- Reinforces the nose end of a drone's main plate from below, where two deck posts load it.
- Datum: midway between the posts, y towards the tail.
- The main plate is carbon-epoxy, 0/90, 55 GPa. It is 3 mm thick and 40 mm wide here, with 4 mm corner radii, and ends at y = -4.
- The posts stand on top of it at x = ±16, with M3 threads 8 mm deep; screws come from below.
- Slots for the camera mount start at y = 12.8, from x = 9.5 to 11.8 on each side, and stay uncovered.
- The ground is 10.6 mm below the main plate, screw heads included.
- Load: up to 35 N down through each post.
- Dry outdoor use with rough landings; 2,000 a year.

A small doubler thickens the end of the main plate, where the posts and rough landings load it, without making the whole plate heavier. It is routed from 2.5 mm carbon-epoxy plate, 0/90, 55 GPa like the main plate, a flat piece from one set-up. Phenolic laminate, at about 7 GPa, would add only some 7% to the main plate's stiffness.

The two plates are screwed together and not bonded, so their stiffnesses simply add: 3³ + 2.5³ against 3³ makes the end about 1.6 times as stiff where the doubler is whole. Across its slot only 24 of its 40 mm are left, and the end is about 1.35 times as stiff. At this thickness a 10 mm screw still has 4.5 mm of thread in the post, and its head stays well off the ground.

The front edge follows the main plate, with the same 40 mm width and 4 mm corners. Towards the tail the outline narrows to about 14 mm at y = 13, which keeps it off the camera slots. Two 3.2 mm holes take the post screws. A 16 × 6 mm slot lies between them.

CAD program (FreeCAD, mm):

```python
"""Front lip."""

import FreeCAD as App
import Part
from FreeCAD import Vector

M3_CLEAR = 3.2
HALF_W = 20
CORNER_R = 4
END_POST_X = 16
FRONT_LIP_T = 2.5
LIP_L = 18


def both_sides(places):
    return [(side * x, y) for x, y in places for side in (1, -1)]


def symmetric(half):
    """A face from the corners of its +x half, nose first."""
    corners = half + [(-x, y) for x, y in reversed(half)]
    points = [Vector(x, y, 0) for x, y in corners]
    return Part.Face(Part.makePolygon(points + points[:1]))


def upright_edges(shape):
    return [e for e in shape.Edges if e.BoundBox.ZLength > thickness / 2]


def slot(length, width, x, y):
    """A face with round ends, centred on (x, y), long along x."""
    r = width / 2
    c = length / 2 - r
    a = Vector(x - c, y - r, 0)
    b = Vector(x + c, y - r, 0)
    d = Vector(x + c, y + r, 0)
    e = Vector(x - c, y + r, 0)
    return Part.Face(Part.Wire([
        Part.LineSegment(a, b).toShape(),
        Part.Arc(b, Vector(x + c + r, y, 0), d).toShape(),
        Part.LineSegment(d, e).toShape(),
        Part.Arc(e, Vector(x - c - r, y, 0), a).toShape(),
    ]))


thickness = FRONT_LIP_T

plate = symmetric([(HALF_W, -CORNER_R), (HALF_W, 5), (8, LIP_L - CORNER_R - 1)])
plate = plate.extrude(Vector(0, 0, thickness))
plate = plate.makeFillet(CORNER_R, [e for e in upright_edges(plate) if e.CenterOfMass.y < 0])
plate = plate.makeFillet(4, [e for e in upright_edges(plate) if e.CenterOfMass.y > 4])

for x, y in both_sides([(END_POST_X, 0)]):
    plate = plate.cut(Part.makeCylinder(M3_CLEAR / 2, thickness + 2, Vector(x, y, -1)))

opening = slot(16, 6, 0, 4).translated(Vector(0, 0, -1))
plate = plate.cut(opening.extrude(Vector(0, 0, thickness + 2)))

result = plate
Part.show(result)
```
